- Seals the piston of a small water pump, against pressure on the inward stroke and against air on the return.
- Datum: the end of the seal's room nearest the pump's mouth.
- Piston: room 5.2 mm long between two hard lands of 10.85 mm. In its middle is a groove, 7.9 mm at the bottom and 1.4 mm wide. On each side of the groove the core is 9.2 mm thick.
- It is fitted from the piston's inner end, over one of the lands.
- Cylinder: smooth 11 mm bore. The lands let the piston sit up to 0.08 mm off centre.
- Duty: 4 bar, 8 mm stroke, 10,000 strokes in tap water.
- Make 100,000 a year.

Fitting decides the material. The ring has to pass a 10.85 mm land and then close on a 7.9 mm groove, so its 7.7 mm bore stretches by about 40%. TPE does that and returns.

Two lips flare away from a central hub, one facing the water under pressure and one facing the outside air at the pump's mouth, so each is pressed harder on the bore by what it has to hold. They are 11.5 mm across when free, which gives 0.25 mm of squeeze a side. That is three times what the piston can move off centre. Each lip is 1.8 mm long and 0.6 mm thick, thin enough to follow the bore.

The whole ring is 5 mm long and leaves 0.2 mm in its room. It is injection moulded in a plate that forms the outside, with a core from each end; the two cores meet in the middle of the ring's bore. The seams run round the ends and the bore, so none runs across a lip, and a sunk gate on the hub's end face keeps clear of the lips too. Both cores must draw out first. The soft ring is then pushed out of the plate, and its rear lip folds inward by 0.4 mm a side to pass the 10.7 mm waist.

CAD program (CadQuery, mm):

```python
"""Piston seal. A ring with two long flared lips, one against the pressure and one against the suction.

z = 0 is the ring's end nearest the pump's mouth, 0.1 mm inside the datum, and z runs inward.
"""

import cadquery as cq

PLAY = 0.2
GROOVE_D = 7.9
SEAL_L = 5
LIP_D = 11.5
LIP_L = 1.8
LIP_T = 0.6
WAIST_D = 10.7


hub, lip, waist = (GROOVE_D - PLAY) / 2, LIP_D / 2, WAIST_D / 2
half = [(hub, LIP_L), (waist - LIP_T, LIP_L), (lip - LIP_T, 0), (lip - 0.15, 0), (lip, 0.3), (waist, LIP_L)]
seal = (
    cq.Workplane("XZ")
    .polyline(half + [(r, SEAL_L - z) for r, z in half[::-1]])
    .close()
    .revolve(360, (0, 0, 0), (0, 1, 0))
)

result = seal
```
